The middle member of a ball slide is open at both ends, and the inner member, pushed back in by hand, must find its way between the raceways. Design an end piece that leads it in; the same piece should suit both ends, so 400,000 are needed a year.

Levels are from the line of the balls, positive toward the server. The middle member's web is 1 mm thick, centred at -2.85 mm, with a window 3.4 mm wide from 8 to 11 mm behind its end. Its raceways, 1.27 mm in radius, are centred 11.07 mm above and below mid-height; the inner member's matching raceways face them. The inner member's flanges reach down to -1.74 mm, and what hangs between them to -1.2 mm. Only its front lip, 16 mm wide, reaches down to -2.85 mm; it stays ahead of the front piece and pushes the middle member home by it.

The outer member is 33.6 mm high inside, with a tab that rises to -3.5 mm. The chassis passes at +3.7 mm. The piece is pushed on at each closing, carries no server weight, and should fit without tools.

Sliding contact, light load and a snap fit point to acetal, injection moulded. Everything is drawn along the slide, so the mould opens that way; only the barb needs a small blade in the cavity.

A 3 mm thick head covers the end of the middle member. It is 32.6 mm high and lies between -3.35 and +3.4 mm, inside the room on every side. Its centre stays below -1.5 mm, so the inner member's parts pass over it; only the front lip meets it, as it should, to push the middle member home.

Two round tongues reach 10.5 mm into the raceways. They are set 0.2 mm toward the middle member and leave about 0.45 mm to the inner one, so they lead it in without rubbing once the balls carry it. They taper, which gives draft and an easy start.

A snap arm, 5 mm wide and 0.8 mm thick, lies on the web and drops a 0.5 mm barb in the window. Bent by that much over 8 mm, it strains by about 0.9 percent, which acetal stands easily.

CAD program (CadQuery, mm):

```python
"""Guide. Plugs an end of the middle member: two tongues lie in its inner raceways, 0.4 clear of the inner member, and a snap arm on its web."""

from math import cos, radians
import cadquery as cq

T, R, RACE = 1, 0.8, 1.27
WRAP = 35
BEND = R + T / 2
REACH = RACE + T / 2 + BEND
COS = cos(radians(WRAP))
OUTER_X = 16.1
INNER_X = OUTER_X - 2 * REACH * COS
MIDDLE_Z = -2.85
INNER_Z = 3.2
GUIDE_HEAD, GUIDE_REACH, GUIDE_BARB = 3, 10.5, 8

low, web, arm = MIDDLE_Z - T / 2, MIDDLE_Z + T / 2, 0.8
tongue_x, tongue_r = INNER_X + 0.2, RACE - 0.25
edge, top = OUTER_X + 0.2, INNER_Z + 0.2

tongue = (
    cq.Workplane("XY")
    .polyline([
        (tongue_x, -GUIDE_HEAD),
        (tongue_x + tongue_r, -GUIDE_HEAD),
        (tongue_x + tongue_r, 0),
        (tongue_x + 0.65, GUIDE_REACH),
        (tongue_x, GUIDE_REACH),
    ])
    .close()
    .revolve(360, (tongue_x, 0, 0), (tongue_x, 1, 0))
)

head = (
    cq.Workplane("XZ")
    .polyline([
        (0, web),
        (1.5, web),
        (1.5, low),
        (edge, low),
        (edge, top),
        (INNER_X, top),
        (INNER_X, web + 0.2),
        (8.3, web + 0.2),
        (8.3, web + arm),
        (0, web + arm),
    ])
    .close()
    .extrude(GUIDE_HEAD)
    .faces(">X").edges(">Z").fillet(2.5)
    .faces(">X").edges("<Z").fillet(1)
    .union(tongue)
    .mirror("YZ", union=True)
)

# lead-in: a ramp under the head's outer edge, which helps the front piece over what lies ahead of the outer member
lead_in = (
    cq.Workplane("YZ")
    .polyline([(-GUIDE_HEAD, low), (-GUIDE_HEAD / 2, low), (-GUIDE_HEAD, low + 0.5)])
    .close()
    .extrude(edge, both=True)
)

snap_arm = (
    cq.Workplane("ZX")
    .center(web + arm / 2, 0)
    .rect(arm, 5)
    .extrude(GUIDE_REACH, taper=0.5)
)

barb = (
    cq.Workplane("YZ")
    .polyline([
        (GUIDE_BARB + 0.1, web + 0.3),
        (GUIDE_BARB + 0.1, web - 0.5),
        (GUIDE_BARB + 0.6, web - 0.5),
        (GUIDE_REACH, web + 0.15),
        (GUIDE_REACH, web + 0.3),
    ])
    .close()
    .extrude(1.4, both=True)
)

result = head.cut(lead_in).union(snap_arm).union(barb)
```
